Design one half of the soft covering for a spider figure's front leg. The other half meets it in the leg's upright plane.

- Steel core: a 20 mm tube. From the hip's axis its centre line runs 47 mm level, bends up 28 degrees, runs 242 mm, bends down 68 degrees at the knee, runs 225 mm, then eases up 16 degrees. The bend radii are 40, 40 and 300 mm.
- The tube starts 12 mm from the axis and ends 71 mm after the last bend, with a domed plug of 10 mm radius. The leg's tip lies 24 mm beyond the tube's end.
- The hip's collar ends in a flat face 18 mm from the axis. The leg swings 4.5 degrees each way and mustn't touch it.
- Stiff bristles, 0.9 mm thick, stand at hip, knee and upper shin, rooted 6 to 12 mm deep in the foam.
- A 2 mm skin follows. 40 a year.

Split along its plane, the leg becomes two shallow pieces, at most 24 mm deep. They can be routed from foam without a mould, and each has an open groove in which the tube is glued.

The covering starts 23 mm from the hip's axis. At full swing its edge still clears the collar by about 3 mm, which the slack skin bridges. The radius is 22 mm at the root, 24 at the knee and 13 at the tip. Three slight knuckles on the shin each have a crease 1 mm deep. At the tube's end the foam is still about 3.5 mm thick, and the groove ends round for the plug.

Eight needle holes, 1 mm wide, take the bristles. They stop 1.5 mm short of the steel, so the needle doesn't strike it.

CAD program (CadQuery, mm):

```python
"""Front leg A. The hip's axis is the Y axis, which points up; the leg runs out along X, and this half lies on the +Z side."""

import math
import cadquery as cq

HIP_FLAT = 23
BEND_R, TOE_R, EASE = 40, 300, 26  # a covering eases into each bend over this length
LEG_PATH = [47, (28, BEND_R), 242, (-68, BEND_R), 225, (16, TOE_R), 95]
THIGH = [(0, 22), (0.12, 23), (0.32, 21), (0.6, 22), (0.82, 22), (1, 24)]  # share of the length, radius
SHIN = [(0.07, 21), (0.15, 18.5), (0.23, 18), (0.29, 19.5), (0.35, 17.5), (0.45, 16.5), (0.52, 18), (0.58, 16), (0.68, 15.5), (0.74, 17), (0.8, 15.5), (0.9, 16), (1, 13)]
BRISTLE_ROOT, NEEDLE_D = 14, 1
KNEE_TUFT = [(-14, 15), (0, 40), (14, 15)]  # along the leg from the knee, and round it to each side
HIP_TUFT, SHIN_TUFT = [(12, 45)], [(-7, 35), (7, 60)]  # along and round the leg, from the covering's start and from the two upper knuckles
ROOT_SHORT = 1.5
KNUCKLES, CREASE = (0.29, 0.52, 0.74), (5.5, 1)  # shares of the shin; a crease rings each: radius of its section, depth
CORE_D = 20
CORE_SHORT = 24
BOSS_SEAT = 12
PITCH = 14  # between the sections of the covering


def polar(r, angle):
    return cq.Vector(r * math.cos(math.radians(angle)), r * math.sin(math.radians(angle)), 0)


def run(steps):
    return sum(math.radians(abs(s[0])) * s[1] if isinstance(s, tuple) else s for s in steps)


def across(s):
    """The plane square to the leg's centre line, s along it. The line runs on straight past its ends."""
    at, heading = cq.Vector(0, 0, 0), 0
    for step in LEG_PATH:
        part = min(s, run([step]))
        if isinstance(step, tuple):
            angle, r = step
            side = math.copysign(90, angle)
            turn = angle * part / run([step])
            at = at + polar(r, heading + side) + polar(r, heading - side + turn)
            heading += turn
        else:
            at = at + polar(part, heading)
        s -= part
    return cq.Plane(at + polar(s, heading), (0, 0, 1), polar(1, heading))


def eased(rows, at):
    """The value between rows of (place, value), with no kink at a row."""
    for (a, u), (b, v) in zip(rows, rows[1:]):
        if at <= b:
            return u + (v - u) * (1 - math.cos(math.pi * max(at - a, 0) / (b - a))) / 2
    return rows[-1][1]


def dome(centre, r, angles):
    """Stations (place along the path, radius) over a ball."""
    return [(centre + polar(r, a).x, polar(r, a).y) for a in angles]


def section(s, r):
    """A little more than half of a round section, on the +Z side."""
    behind, here, ahead = (across(s + k * EASE).origin for k in (-1, 0, 1))
    start, end = polar(r, 100), polar(r, -100)
    return (
        cq.Workplane(cq.Plane(here, (0, 0, 1), ahead - behind))
        .moveTo(start.x, start.y)
        .threePointArc((r, 0), (end.x, end.y))
        .close()
        .val()
    )


def limb(girth):
    """Half of a round limb, lofted along the path to a round tip, and cut square at its start."""
    first, (last, tip) = girth[0][0], girth[-1]
    count = round((last - first) / PITCH)
    places = [first + (last - first) * k / count for k in range(-9, count) if k]
    stations = [(s, eased(girth, s)) for s in places] + dome(last, tip, (90, 62, 42, 26, 12))
    form = cq.Workplane(obj=cq.Solid.makeLoft([section(s, r) for s, r in stations]))
    size = 2 * run(LEG_PATH)
    return form.intersect(cq.Workplane("XY", origin=(first, 0, 0)).box(size, size, size, centered=(False, True, False)))


def core_room():
    """The room for the limb's core, with a round end."""
    stop = run(LEG_PATH) - CORE_SHORT
    path, s = cq.Workplane("XY").moveTo(BOSS_SEAT, 0), 0
    for step in LEG_PATH:
        middle, s = s + run([step]) / 2, min(s + run([step]), stop)
        end = across(s).origin
        if isinstance(step, tuple):
            path = path.threePointArc(across(middle).origin.toTuple(), end.toTuple())
        else:
            path = path.lineTo(end.x, end.y)
    rod = cq.Workplane(across(BOSS_SEAT)).circle(CORE_D / 2).sweep(path.wire())
    return rod.union(cq.Workplane(across(stop)).sphere(CORE_D / 2, angle1=0))


def needle_hole(s, angle):
    place = (
        cq.Location(across(s))
        * cq.Location((0, 0, 0), (0, 0, 1), angle - 90)
        * cq.Location((CORE_D / 2 + ROOT_SHORT, 0, 0), (0, 1, 0), 90)
    )
    return cq.Solid.makeCylinder(NEEDLE_D / 2, 2 * BRISTLE_ROOT).moved(place)


knee = run(LEG_PATH[:3]) + run(LEG_PATH[3:4]) / 2
last = run(LEG_PATH) - SHIN[-1][1]
girth = [(HIP_FLAT + share * (knee - HIP_FLAT), r) for share, r in THIGH] + [(knee + share * (last - knee), r) for share, r in SHIN]
knuckles = [knee + share * (last - knee) for share in KNUCKLES]

# Half the limb's covering, with the groove for its core
half = limb(girth).cut(core_room())

for s in knuckles:
    crease = cq.Solid.makeTorus(eased(girth, s) + CREASE[0] - CREASE[1], CREASE[0])
    half = half.cut(cq.Workplane(obj=crease.moved(cq.Location(across(s)))))

spots = [(HIP_FLAT, HIP_TUFT), (knee, KNEE_TUFT), *((s, SHIN_TUFT) for s in knuckles[:2])]
for s, tuft in spots:
    for along, angle in tuft:
        half = half.cut(cq.Workplane(obj=needle_hole(s + along, angle)))

result = half
```
